The shaft joins a small propeller to a magnet rotor that runs wet in chlorinated or salt pool water. Measured from its aft end, the propeller's boss grips the first 9.5 mm. Two plastic bushes of 4.2 mm bore support it from 17 to 23 mm and from 66 to 72 mm, their 1 mm flanges included, and the rotor's sleeve, 4.04 mm in bore, is bonded on between them. The owner must be able to take the propeller off from astern with a small screwdriver, and it must not slip at the peak torque of 15 mN m. Thrust is about 0.5 N at 600 rpm. At two a boat, 120,000 are needed a year.

Strength isn't the question: 15 N mm in a plain 4 mm bar gives 15 x 16 / (3.14 x 64) = 1.2 MPa. Corrosion and the bushes' wear are, so it is 316 stainless, ground centreless after turning to a smooth 4 mm.

The length is 72 mm, which ends it level with the forward bush. One diameter runs all the way, so rotor and bushes slide on and no shoulder has to be turned.

A flat 10 mm long, 3.5 mm across, drives the propeller's 9.5 mm boss positively. An M2 thread in the aft end, 6 mm deep in a longer drilled hole, takes the screw that keeps the propeller on. About 0.5 mm of steel remains between thread and flat, so I would not go to a larger screw.

Both ends have a 0.3 mm chamfer, which spares the bushes as the shaft is pushed in.

The model, in CadQuery:

```python
"""Propeller shaft. Along z from its aft end; the flat drives the propeller"""

import cadquery as cq

SHAFT, FLAT = 4, 3.5  # the shaft's diameter, and its size across the flat
SHAFT_Y, SHAFT_FLAT_L, SHAFT_TAP, SHAFT_CHAMFER = (-202, -130), 10, 6, 0.3

length = SHAFT_Y[1] - SHAFT_Y[0]
shaft = cq.Workplane("XY").circle(SHAFT / 2).extrude(length).edges("%CIRCLE").chamfer(SHAFT_CHAMFER)

flat = (
    cq.Workplane("XY", origin=(0, FLAT - SHAFT / 2, 0))
    .box(2 * SHAFT, SHAFT, SHAFT_FLAT_L, centered=(True, False, False))
)

tapped_hole = (
    cq.Workplane("XZ")
    .polyline([
        (0, 0),
        (1, 0),
        (1, SHAFT_TAP),
        (0.8, SHAFT_TAP),
        (0.8, SHAFT_TAP + 1.5),
        (0, SHAFT_TAP + 2),
    ])
    .close()
    .revolve(360, (0, 0, 0), (0, 1, 0))
)

result = shaft.cut(flat).cut(tapped_hole)
```
